A 40 x 40 x 28 fan with corner radii of 3 stands up through a cut-out in a sheet-steel cover. Something thin has to keep its plastic frame off the cut edges, and off the bay's roof as the unit slides in.

Measure from the fan's axis. The cut-out's side edges are at ±20.7, and the sheet lies between 17.4 and 18.2 up. The roof is 21.2 up. The fan's leads leave through its left side between 6.2 and 10.8 up, and must stay free. Along the axis, stay within the fan's 28 so that its end faces still seat. It goes on before the cover comes down from above. Air at up to 70 °C passes through the fan. One per unit, 300,000 a year.

There is 0.7 between fan and cut-out on each side, so this is a film: clear PET, 0.3 thick, stuck to the fan. Clear PET softens from about 70 °C, so it is to be tested hot.

It covers the top and wraps both shoulders at the fan's own radius of 3. The sides end 14 above the axis. That is 3.4 below the cover's underside, so the steel edge always faces film, and 3.2 above the slot for the leads. Over the top it reaches 20.3, which leaves 0.9 to the roof.

It is vacuum-formed over a ridge of the fan's section and trimmed to length. The sides flare by 0.15 so that it leaves the form; beside the sheet about 0.3 of clearance remains. At 27 long it stops 0.5 short of each end of the fan, so neither end face is packed out.

The model, in FreeCAD:

```python
"""Fan isolator. Clear film over the fan's top and shoulders."""

import math

import FreeCAD as App
import Part
from FreeCAD import Vector

FAN = 40
FAN_DEPTH = 28
FILM_T, FILM_HEM, FILM_DRAFT, FAN_R = 0.3, 14, 0.15, 3

x = (FAN + FILM_T) / 2
tilt = math.atan2(FILM_DRAFT, x - FILM_HEM)


def side(offset):
    """Sharp-cornered line of the film, left to right, at an offset outward from its middle line."""
    hem = (x + FILM_DRAFT + offset * math.cos(tilt), FILM_HEM + offset * math.sin(tilt))
    corner = (x + offset * (1 - math.sin(tilt)) / math.cos(tilt), x + offset)
    return [(-hem[0], hem[1]), (-corner[0], corner[1]), corner, hem]


def corner_edges(shape, z):
    """Edges along Y at height z."""
    return [
        e
        for e in shape.Edges
        if abs(e.Vertexes[0].X - e.Vertexes[-1].X) < 1e-5
        and all(abs(v.Z - z) < 1e-5 for v in e.Vertexes)
    ]


outline = side(FILM_T / 2) + side(-FILM_T / 2)[::-1]
points = [Vector(px, 0.5, pz) for px, pz in outline]
film = Part.Face(Part.makePolygon(points + points[:1])).extrude(Vector(0, FAN_DEPTH - 1, 0))

# The inside corners are rounded first, so that the film stays whole at the shoulders
film = film.makeFillet(FAN_R, corner_edges(film, x - FILM_T / 2))
result = film.makeFillet(FAN_R + FILM_T, corner_edges(film, x + FILM_T / 2))
Part.show(result)
```
